An air cylinder with a 62 mm bore needs its lower end closed and supplied with air. Measured from the barrel's end face, the barrel has a 66 mm seal bore 3 mm deep, then an M65 x 1.5 thread down to 11 mm, and the piston comes no nearer than 21 mm. A fixed steel tube, 5 mm outside, stands on the axis with its end 17 mm outside that face and takes air at 6 bar; the cylinder itself gets 0.8 bar, or 6 bar if a regulator fails. Both supplies come along the barrel's side in 4 mm hoses with M5 fittings, which seat on an 8 mm face and are up to 11 mm wide from 2 mm above it. Twenty a year are needed, for wet, contaminated surroundings.

Two separate air ways have to go through one end piece, so the floor is thick: 21 mm of aluminium 6061, turned from both ends. A spigot with M65 x 1.5 enters the barrel by 11 mm, 10 mm short of the piston, and an O-ring sits in the relief behind the thread.

The steel tube is bonded in a 5.05 mm socket, 7 mm deep. One M5 port is drilled inward just past the axis and meets the bore under that tube. The second, 25° round, stops short and meets a 3 mm hole that rises to the floor 20 mm off the axis. At that angle the fittings' centres are 16 mm apart, so both can be screwed in. The ports are spot-faced and tapped on the mill. A 4.2 mm hole between them takes a pin spanner. The outside tapers from 76 to 71 mm toward the barrel.

The part in CadQuery (millimetres):

```python
"""Cap. The barrel's end face is at z = -247, and the barrel stands above it."""

import math
import cadquery as cq

LEAD_IN = 0.5
CAP_D, CAP_Z, CAP_CONE, CAP_PORT_Z, CAP_PORTS, CAP_FLOOR = 76, (-278, -247), -260, -269, (0, -25), -257
BARREL_D = 70
BARREL_THREAD = 65
FEED_D = 5
FEED_Z = (-264, -154)


def polar(r, angle):
    return r * math.cos(math.radians(angle)), r * math.sin(math.radians(angle))


def radial(r, angle, z):
    return cq.Plane(origin=(*polar(r, angle), z), xDir=(0, 0, 1), normal=(*polar(1, angle), 0))


def drill(place, d, depth, above=0):
    return cq.Workplane(place).workplane(offset=-depth).circle(d / 2).extrude(depth + above)


cap_ports = [radial(CAP_D / 2 - 0.5, a, CAP_PORT_Z) for a in CAP_PORTS]
cap_spanner_hole = radial(CAP_D / 2, sum(CAP_PORTS) / 2, CAP_PORT_Z)


def spigot(d, z, way):
    """A fine thread of 1.5 pitch that stands out from a shoulder at z, with an O-ring in its relief."""
    r = d / 2
    return [(r - 1.2, z), (r - 1.2, z + 3 * way), (r, z + 3 * way), (r, z + 10 * way), (r - 1, z + 11 * way)]


low, high = CAP_Z
p = (
    cq.Workplane("XZ")
    .polyline([
        (0, low),
        (CAP_D / 2 - 1, low),
        (CAP_D / 2, low + 1),
        (CAP_D / 2, CAP_CONE),
        ((BARREL_D + 1) / 2, high),
        *spigot(BARREL_THREAD, high, 1),
        (25 + LEAD_IN, high + 11),
        (25, high + 11 - LEAD_IN),
        (25, CAP_FLOOR),
        (0, CAP_FLOOR),
    ])
    .close()
    .revolve(360, (0, 0, 0), (0, 1, 0))
)

feed = cq.Plane(origin=(0, 0, CAP_FLOOR))
p = p.cut(drill(feed, FEED_D + 0.05, CAP_FLOOR - FEED_Z[0]))
p = p.cut(drill(feed, 4, CAP_FLOOR - CAP_PORT_Z + 2.5))

for port, depth in zip(cap_ports, (39, 20)):  # the first port feeds the steel tube, the second the cylinder
    p = p.cut(drill(port, 9, 0, 1))
    p = p.cut(drill(port, 5, 6))
    p = p.cut(drill(port, 4.2, depth))

p = p.cut(drill(cq.Plane(origin=(*polar(20, CAP_PORTS[1]), CAP_FLOOR)), 3, CAP_FLOOR - CAP_PORT_Z))
p = p.cut(drill(cap_spanner_hole, 4.2, 4, 1))

result = p
```
